This piece closes the front of a small toy car that children build, and carries two headlamp stickers. Datum: the deck's top over the front axle; x left, y rearward, z up.

- It sits on the deck, whose front edge is at y −23.
- Two deck sockets, 8 mm deep, take plugs of 1.8 × 13 mm (long side along y) at x ±12.5, y −13.6.
- A switch stands on the nose at z 3.5. Its 14 × 6 mm plug, 15.1 mm wide over the barbs, passes down through the nose at x 0, y −9.9. Its front face is at y −21.1.
- Front tyres: 55 mm across, axle at z −15, x from 30.5 to 50.3 on each side.
- Front fenders: they stand on the deck, with their inner walls at x ±23.8 from y −19.8 rearward.
- The front axle's bracket snaps in from below. Its two arms stand 2.1 mm out of the deck, from y −3 to 3.
- Stickers: 23 mm wide, about 11 mm high, and they need flat ground.
- A knock from the front: 20 N, as low as z −21.
- Pushed in by a child's thumb, without tools.
- 50,000 a year.

The frontal knock decides the plugs. At 21 mm below the deck, 20 N gives 420 N·mm. Two blades of 1.8 × 13 mm standing on edge to it have 2 × 50.7 mm³, so they see about 4 MPa. Turned flat they would see 30.

The nose is one ABS injection moulding with a 1.5 mm wall, open below, so it needs no slide. The wall is thinner in the floor of the scoop ahead of the dome, about 1 mm, since the cut under the skirt runs through there too; under the headlamp pads it is up to 2.5 mm. The raised middle runs back over the deck and stands on it with its side walls. Its top at z 3.5 carries the switch, which clamps the nose down once it snaps in. The window for the switch's plug is 15.6 × 6.5 mm, so the barbs pass with 0.25 mm all round.

The wings spread to about 99 mm and stay ahead of the tyres. Two flat pads, sloped at 41.5 degrees with a rim of about 1 mm round each sticker, take the headlamps. A dome and cowl end at y −21.9, just clear of the switch's face.

The part in build123d (millimetres):

```python
"""Nose."""

from math import cos, radians, sin, tan
from build123d import *

WALL = 1.5
DRAFT = 1
RIB_DRAFT = 0.6
SOCKET_PLAY = 0.1
LAND = 2.7  # a plug's length without draft
SNAP_PLUG = (14, 6)
SNAP_BARB = 0.45
BLADE, BLADE_X, BLADE_Y, BLADE_DEPTH = (1.8, 13), 12.5, -13.6, 7.5  # the nose's two plugs
NOSE_TOP = 3.5
NOSE_REAR, NOSE_TIP = -4, -53.3
HOOD_HALF = 23.4
WING_ROOT, WING_TIP, WING_CORNER = (HOOD_HALF - 3, -28.3), (50.7, -29.6), (46, -42.2)
SLOPE_R, SLOPE_Y, SLOPE_Z = 111, 27.8, -92.7
HOOD_BULGE = [(-42, -8), (-36.5, -0.8), (-30.5, NOSE_TOP)]
NOSE_SKIRT, NOSE_EDGE, WING_ROUND = 3.9, 1.2, 2.5
DOME_R, DOME_Y, DOME_Z = 12.2, -26.6, 0.4
COWL_R, COWL_REAR = 13, -21.9
SCOOP_FRONT, SCOOP_REAR, SCOOP_HALVES, SCOOP_DEPTH = -45.6, -29, (7.2, 11.6), 2.6
LAMP_Y, LAMP_Z, LAMP_SLOPE = -43, -6.3, 41.5
LAMP_CORNERS = [(14, -47), (24.6, -39.4), (38, -40.1)]
LAMP_BELLY = (26.9, -46.2)
LAMP_RIM = 1
SWITCH_Y = -9.9


def drafted(sketch, z0, z1, draft=DRAFT):
    """An outline at height z0, narrowing toward z1."""
    face = sketch.faces()[0]
    face = face if face.normal_at().Z > 0 else Face(Wire([e.reversed() for e in reversed(face.outer_wire().order_edges())]))
    face = face if face.normal_at().Z > 0 else -face
    solid = Solid.extrude_taper(face, (0, 0, abs(z1 - z0)), draft)
    return (solid if z1 > z0 else solid.mirror(Plane.XY)).translate((0, 0, z0))


def oblong(x0, x1, y0, y1, r=0, inset=0):
    with BuildSketch() as outline:
        with Locations(((x0 + x1) / 2, (y0 + y1) / 2)):
            Rectangle(abs(x1 - x0) - 2 * inset, abs(y1 - y0) - 2 * inset)
        if r:
            fillet(outline.vertices(), max(r - inset, 0.4))
    return outline.sketch


def centred(x, y, size, r=0, inset=0):
    return oblong(x - size[0] / 2, x + size[0] / 2, y - size[1] / 2, y + size[1] / 2, r, inset)


def prism(sketch, z0, z1):
    return Solid.extrude(sketch.faces()[0], (0, 0, z1 - z0)).translate((0, 0, z0))


def boss(x, y, d, z0, z1, draft=DRAFT):
    """A round boss or hole, d across at z0 and narrowing toward z1."""
    place = Plane((x, y, z0), z_dir=(0, 0, 1 if z1 > z0 else -1))
    height = abs(z1 - z0)
    if not draft:
        return Solid.make_cylinder(d / 2, height, place)
    return Solid.make_cone(d / 2, d / 2 - height * tan(radians(draft)), height, place)


def across(sketch, half):
    """A side view (y, z) drawn out to both sides."""
    return Solid.extrude((Plane.YZ.offset(-half) * sketch).faces()[0], (2 * half, 0, 0))


def shrunk(sketch, inset):
    if not inset:
        return sketch
    return Face(sketch.faces()[0].outer_wire().offset_2d(-inset, kind=Kind.INTERSECTION))


def both_sides(solid):
    return [solid, solid.mirror(Plane.YZ)]


def rounded_top(solid, r):
    """Rounds the edges where the faces that look up meet the sides."""
    top = [f for f in solid.faces() if f.normal_at().Z > 0.3]
    edges = [edge for f in top for edge in f.edges()]
    return solid.fillet(r, [edge for edge in edges if sum(edge.is_same(other) for other in edges) == 1]) if r > 0 else solid


def plug(x, y, size, z0, z1, lead=0.4, land=LAND):
    """A round or rectangular plug from its root at z0: a straight land, then draft, and a lead-in at z1."""
    way, length = (1 if z1 > z0 else -1), abs(z1 - z0) - lead
    land = min(land, length)
    stages = [(0, land, 0, 0), (land, length, 0, RIB_DRAFT), (length, length + lead, (length - land) * tan(radians(RIB_DRAFT)), 40)]
    solids = []
    for a, b, inset, draft in [stage for stage in stages if stage[1] > stage[0]]:
        a, b = z0 + way * a, z0 + way * b
        if isinstance(size, tuple):
            solids.append(drafted(centred(x, y, size, inset=inset), a, b, draft) if draft else prism(centred(x, y, size), a, b))
        else:
            solids.append(boss(x, y, size - 2 * inset, a, b, draft))
    return solids[0].fuse(*solids[1:]) if solids[1:] else solids[0]


def wing_plan(inset):
    right = lambda p: (-p[0], p[1])
    with BuildSketch() as plan:
        with BuildLine():
            Polyline(WING_CORNER, WING_TIP, WING_ROOT, right(WING_ROOT), right(WING_TIP), right(WING_CORNER))
            ThreePointArc(right(WING_CORNER), (0, NOSE_TIP), WING_CORNER)
        make_face()
        fillet(plan.vertices(), WING_ROUND)
    return shrunk(plan.sketch, inset)


def under_slope(half, inset=0, drop=0):
    """All that lies under the nose's sloping face, lowered by drop."""
    return Solid.make_cylinder(SLOPE_R - inset, 2 * half, Plane((-half, SLOPE_Y, SLOPE_Z - drop), x_dir=(0, 0, -1), z_dir=(1, 0, 0)))


def hood(inset):
    """The raised middle of the nose, which runs back under the switch."""
    with BuildSketch() as side:
        with BuildLine():
            ThreePointArc(*HOOD_BULGE)
            Polyline(HOOD_BULGE[2], (10, NOSE_TOP), (10, -30), (HOOD_BULGE[0][0], -30), HOOD_BULGE[0])
        make_face()
        fillet([v for v in side.vertices() if abs(v.X - HOOD_BULGE[2][0]) < 0.01], 8)
    plan = oblong(-HOOD_HALF, HOOD_HALF, HOOD_BULGE[0][0] + 1, NOSE_REAR, 2.6, inset - 0.4)
    return rounded_top((across(shrunk(side.sketch, inset), 40) & drafted(plan, -26, 10)).solid(), 0.9 - inset)


def nose_underside():
    """All that lies under the nose's skirt."""
    return under_slope(90, drop=NOSE_SKIRT) & prism(oblong(-95, 95, -95, 30), -70, 0)


def lamp_plane():
    return Plane((0, LAMP_Y, LAMP_Z), x_dir=(1, 0, 0), z_dir=(0, -sin(radians(LAMP_SLOPE)), cos(radians(LAMP_SLOPE))))


def lamp_outline(on_slope=False):
    """A headlamp seen from above, or in its own plane."""
    at = (lambda p: (p[0], (p[1] - LAMP_Y) / cos(radians(LAMP_SLOPE)))) if on_slope else (lambda p: p)
    inner, top, outer = map(at, LAMP_CORNERS)
    with BuildSketch() as outline:
        with BuildLine():
            Polyline(inner, top, outer)
            ThreePointArc(outer, at(LAMP_BELLY), inner)
        make_face()
    return outline.sketch


def nose_form(inset):
    """The nose's outside, or with an inset the room in it."""
    front, rear = SCOOP_HALVES
    with BuildSketch() as scoop_plan:
        Polygon((-front, SCOOP_FRONT), (front, SCOOP_FRONT), (rear, SCOOP_REAR), (-rear, SCOOP_REAR), align=None)
        fillet(scoop_plan.vertices(), 1.4)
    scoop = drafted(shrunk(scoop_plan.sketch, -inset - 0.9), 8, -14, 3).cut(under_slope(30, inset, SCOOP_DEPTH))
    cowl = Solid.make_cylinder(COWL_R - inset, 12, Plane((0, DOME_Y - 4, DOME_Z), x_dir=(0, 0, -1), z_dir=(0, 1, 0)))
    cowl &= drafted(oblong(-20, 20, DOME_Y - 1.2, COWL_REAR, inset=inset), DOME_Z, 20)
    with BuildSketch(Plane.YZ) as dome_side:
        with BuildLine():
            crown = CenterArc((0, 0), DOME_R - inset, 3, 87)
            Polyline(crown @ 1, (0, -14), (DOME_R - inset + 0.75, -14), crown @ 0)
        make_face()
    dome = Solid.revolve(dome_side.sketch.faces()[0], 360, Axis.Z).translate((0, DOME_Y, DOME_Z)) & prism(oblong(-20, 20, -50, DOME_Y + 1.8), -20, 20)
    with BuildPart() as form:
        add(rounded_top((under_slope(70, inset) & drafted(wing_plan(inset - 0.3), -27, 10)).solid(), NOSE_EDGE - inset))
        add(hood(inset))
        add(scoop, mode=Mode.SUBTRACT)
        add([dome, cowl])
    return form.part


pad = drafted(Face(lamp_outline().faces()[0].outer_wire().offset_2d(LAMP_RIM + 0.4)), -13, 1, 3)
pad = pad.split(lamp_plane(), Keep.BOTTOM).cut(under_slope(50, WALL / 2))
with BuildPart() as nose:
    add(nose_form(0))
    add(both_sides(pad))
    add(nose_form(WALL), mode=Mode.SUBTRACT)
    add(nose_underside(), mode=Mode.SUBTRACT)
    # Two blades take a crash on edge; the switch snaps in through the window, and keeps the nose down
    root = drafted(centred(BLADE_X, BLADE_Y, BLADE, inset=-0.3), NOSE_TOP - 1, 0, 4)
    add(both_sides(root.fuse(plug(BLADE_X, BLADE_Y, BLADE, 0, -BLADE_DEPTH, 0.3))))
    add(prism(centred(0, SWITCH_Y, (SNAP_PLUG[0] + 2 * (SOCKET_PLAY + SNAP_BARB), SNAP_PLUG[1]), inset=-0.25), 0, NOSE_TOP + 1), mode=Mode.SUBTRACT)

result = nose.part
```
